Each solar wing of a toy rover folds about a lengthwise axis and should stay at the angle a child gives it. The part in question carries the wing and turns in a knuckle ahead of it. The knuckle has a 4.2 mm hole on the fold axis, 6.25 mm through, opening at 45° into recesses 5.0 mm wide and 1.0 mm deep. Measured back from the knuckle's rear face, the wing's snap pins stand 6.4 and 31.8 mm away, and the wing's top face lies 6.4 mm below the fold axis. The wing weighs about 5 g, centred some 20 mm to the side, so it asks for 1 N mm. The grip must last for years. With two wings a rover, the yearly need is 200,000.

The wing hangs a layer below the axis it folds about, so the peg must sit at the top face of the plate, not in its middle. A flange 2 mm thick rises 5 mm above that face and carries the peg.

The peg is split, and its bead stays sprung against the lead-in of the knuckle's hole. That draws the knuckle onto two lands beside the peg. I estimate 28 N mm, or half once relaxed, which is far above 1 N mm. Acetal gives the spring and slides well.

The plate is 37.7 by 12 mm with three holes on a 12.7 mm pitch; the outer two take the wing's pins. Pockets 2.6 mm deep from both faces leave a 1.1 mm web. It is injection moulded and parted at the peg's plane, with the slot along the draw.

The model, in CadQuery:

```python
"""Wing bracket, about its middle hole at the plate's top face. X points ahead along the fold axis, and Z up; the knuckle's rear face lies at x = 19.1."""

import math
import cadquery as cq

PITCH = 12.7
LAYER = PITCH / 2
PLAY = 0.05  # each face stands this far inside its layer
THICK = LAYER - 2 * PLAY
WIDTH = 12.0
CORNER_R = 5.3
RIM = 1.0
BOSS_D = 6.8
DRAFT, CORE_DRAFT = 1.0, 0.6
POCKET_CORNER_R, POCKET_FLOOR_R = 0.4, 0.3
HOLE_D = 4.2
RECESS_D, RECESS_DEPTH = 5.0, 1.0  # takes a peg's collar or bead
LEAD_IN = (RECESS_D - HOLE_D) / 2
BORE_END = LAYER - PLAY - RECESS_DEPTH - LEAD_IN  # from the face between two layers
COLLAR_D, SHANK_D, TIP_CHAMFER = 4.8, 4.1, 0.3
CREST_W = 0.1
PEG_ROOT = 0.3  # how far a peg reaches back into its piece
GRIP_CATCH, PRELOAD = 0.45, 0.2  # the bead as moulded: its height over the bore (0.3 once sprung), and how far its ramp stands into the lead-in
GRIP_NOSE_FALL = 0.35  # the nose curves down from the crest, flattest where the prong is bent most, so that a child can press it home
GRIP_SLOT_ROOT_W, GRIP_SLOT_TIP_W, GRIP_SLOT_DEPTH = 1.0, 1.3, 5.2  # as moulded: in a hole the tips stand 0.9 apart
JOURNAL_D, JOURNAL_AT, JOURNAL_W = 4.3, 3.2, 1.0  # as moulded. Sprung, it just fills the bore and steadies the peg; in a knuckle that is moulded thin, it still grips with 14 N mm
LAND_OUTLINE = [(2.6, -2.8), (5.0, -2.8), (5.7, -1.2), (5.7, 0), (3.7, 2.8), (2.6, 2.8)]  # beside the peg, across and along the draw
FLANGE_T, FLANGE_R = 2.0, 5.0
RING_D, POCKET_DEPTH = 6.2, 2.6
V_W, V_DEPTH = 2.6, 1.2
BACK_CHAMFER = 0.4  # breaks the edge of the plate's underside

columns = 3


def turned(half_section, plane="XY"):
    """A solid of revolution about the plane's x axis, from (along, radius) corners."""
    corners = [(half_section[0][0], 0), *half_section, (half_section[-1][0], 0)]
    return cq.Workplane(plane).polyline(corners).close().revolve(360, (0, 0, 0), (1, 0, 0))


def pair(solid, beside):
    """The solid twice, moved to either side of the peg's axis."""
    return solid.translate((0, beside, 0)).union(solid.translate((0, -beside, 0)))


def system_hole():
    """The system's hole about its middle: a bore with a recess and a 45 degree lead-in at each end."""
    floor = THICK / 2 - RECESS_DEPTH
    half = [(floor - LEAD_IN, HOLE_D / 2), (floor, RECESS_D / 2), (LAYER / 2, RECESS_D / 2)]
    return turned([(-z, r) for z, r in reversed(half)] + half, "ZX")


def shank(root, tip):
    """Along X, from the (x, radius) corners of its root to a chamfered tip."""
    radius = root[-1][1]
    return turned([*root, (tip - TIP_CHAMFER, radius), (tip, radius - TIP_CHAMFER)])


def collar(seat):
    """The corners of a peg's root, which reaches to x = seat in the recess."""
    return [(-PEG_ROOT, COLLAR_D / 2), (seat, COLLAR_D / 2), (seat + (COLLAR_D - SHANK_D) / 2, SHANK_D / 2)]


def prong_gap(tip, depth, root_w, tip_w):
    """The slot runs along Z, the way the mould opens."""
    root = tip - depth + root_w / 2
    return (
        cq.Workplane("XY")
        .moveTo(root, -root_w / 2)
        .lineTo(tip, -tip_w / 2)
        .lineTo(tip, tip_w / 2)
        .lineTo(root, root_w / 2)
        .threePointArc((tip - depth, 0), (root, -root_w / 2))
        .close()
        .extrude(COLLAR_D, both=True)
    )


def grip_bead(catch, tip):
    """Its ramp is the hole's own cone, moved outward on each prong by the preload, so that it bears with its whole face."""
    crown, crest = HOLE_D / 2 + GRIP_CATCH, catch + GRIP_CATCH - PRELOAD
    radius = SHANK_D / 2 - PLAY
    nose = (
        cq.Workplane("XY")
        .moveTo(tip, 0)
        .lineTo(catch - RIM, 0)
        .lineTo(catch - RIM, radius)
        .lineTo(crest + CREST_W, radius)
        .tangentArcPoint((tip, radius - GRIP_NOSE_FALL), relative=False)
        .close()
        .revolve(360, (0, 0, 0), (1, 0, 0))
    )
    ramp = turned([(catch - LEAD_IN, HOLE_D / 2 - LEAD_IN), (catch + LEAD_IN, RECESS_D / 2), (tip, RECESS_D / 2)])
    return pair(ramp, PRELOAD).intersect(pair(nose, crown - radius))


def journal(at):
    """A broad band that fills the bore, left standing only on the backs of the prongs."""
    foot, crest = SHANK_D / 2 - PLAY, JOURNAL_D / 2
    band = turned([(at - LEAD_IN, foot), (at, crest), (at + JOURNAL_W, crest), (at + JOURNAL_W + LEAD_IN, foot)])
    back = turned([(at - RIM, foot), (at + JOURNAL_W + RIM, foot)])
    return band.intersect(pair(back, crest + PLAY / 2 - foot))


def grip_peg():
    """The gripping peg along X, from the face between two layers."""
    tip = LAYER - PLAY
    lands = (
        cq.Workplane("YZ", origin=(-PEG_ROOT, 0, 0))
        .polyline(LAND_OUTLINE)
        .close()
        .extrude(PEG_ROOT + PLAY)
        .mirror("XZ", union=True)
    )
    return (
        shank(collar(PLAY), tip)
        .union(journal(JOURNAL_AT))
        .union(grip_bead(BORE_END, tip))
        .cut(prong_gap(tip, GRIP_SLOT_DEPTH, GRIP_SLOT_ROOT_W, GRIP_SLOT_TIP_W))
        .union(lands)
    )


def connector_outline(z, front, inset, notches=()):
    """The plate's outline at height z, inset from its free sides, with V notches at the given x, from front to back."""
    half = WIDTH / 2 - inset
    back = (PITCH - WIDTH) / 2 + inset - columns * PITCH / 2
    r = CORNER_R - inset
    side = [(x + dx, half - dy) for x in notches for dx, dy in ((V_W / 2, 0), (0, V_DEPTH), (-V_W / 2, 0))]
    outline = cq.Workplane("XY", origin=(0, 0, z)).moveTo(front, half)
    for x, y in side:
        outline = outline.lineTo(x, y)
    outline = (
        outline.lineTo(back + r, half)
        .tangentArcPoint((back, half - r), relative=False)
        .lineTo(back, r - half)
        .tangentArcPoint((back + r, -half), relative=False)
    )
    for x, y in reversed(side):
        outline = outline.lineTo(x, -y)
    return outline.lineTo(front, -half).close()


def flange():
    """The lip that carries the peg, above the plate's face; its outer face looks along X."""
    half = WIDTH / 2
    lobe = (
        cq.Workplane("YZ")
        .polyline([(-half, 0), (-FLANGE_R / 2, FLANGE_R), (FLANGE_R / 2, FLANGE_R), (half, 0)])
        .close()
        .extrude(-2 * FLANGE_T)
        .edges("|X")
        .edges(">Z")
        .fillet(FLANGE_R / 2)
    )
    return (
        cq.Workplane("XY", origin=(-PLAY - FLANGE_T / 2, 0, 0))
        .rect(FLANGE_T, 2 * half)
        .extrude(FLANGE_R, taper=DRAFT)
        .intersect(lobe)
    )


def cored_plate(holes, notches):
    """A connector's plate from z = 0 down, pocketed from both faces. The bosses are sunk rings in front, and flush behind, where a peg's lands bear."""
    depth = THICK + PLAY
    front = columns * PITCH / 2 - PLAY
    plate = connector_outline(0, front, 0).extrude(-depth, taper=DRAFT)

    # the notches widen downward, as the plate narrows
    notch = (
        cq.Workplane("XY", origin=(0, 0, -depth))
        .polyline([(0, -V_DEPTH), (V_W / 2, 0), (0, V_DEPTH), (-V_W / 2, 0)])
        .close()
        .offset2D(depth * math.tan(math.radians(DRAFT)), "intersection")
        .extrude(depth, taper=DRAFT)
    )
    for x in notches:
        for y in (-WIDTH / 2, WIDTH / 2):
            plate = plate.cut(notch.translate((x, y, 0)))
    plate = plate.faces("<Z").edges().chamfer(BACK_CHAMFER)

    # what the mould's cores take out, with draft and round inside corners, drawn from the pocket's floor
    floor_corner_r = POCKET_CORNER_R - POCKET_DEPTH * math.tan(math.radians(CORE_DRAFT))
    core = (
        connector_outline(-POCKET_DEPTH, front - FLANGE_T, RIM, notches)
        .offset2D(-POCKET_CORNER_R, "intersection")
        .offset2D(floor_corner_r, "arc")
        .extrude(POCKET_DEPTH, taper=-CORE_DRAFT)
        .faces("<Z")
        .edges()
        .fillet(POCKET_FLOOR_R)
    )
    plate = plate.cut(core).cut(core.mirror("XY", (0, 0, -depth / 2)))

    middle = cq.Workplane("XY", origin=(0, 0, -LAYER / 2))
    rings = middle.pushPoints(holes).circle(RING_D / 2).extrude(THICK / 2 - RECESS_DEPTH, both=True)
    bosses = (
        cq.Workplane("XY", origin=(0, 0, -LAYER / 2))
        .pushPoints(holes)
        .circle(BOSS_D / 2)
        .extrude(-THICK / 2)
    )
    plate = plate.union(rings).union(bosses)
    for x, y in holes:
        plate = plate.cut(system_hole().translate((x, y, -LAYER / 2)))
    return plate


holes = [((i - (columns - 1) / 2) * PITCH, 0) for i in range(columns)]
notches = [(columns / 2 - k) * PITCH for k in range(1, columns)]
fold = (columns * PITCH / 2, 0, 0)

result = (
    cored_plate(holes, notches)
    .union(flange().translate(fold))
    .union(grip_peg().translate(fold))
)
```
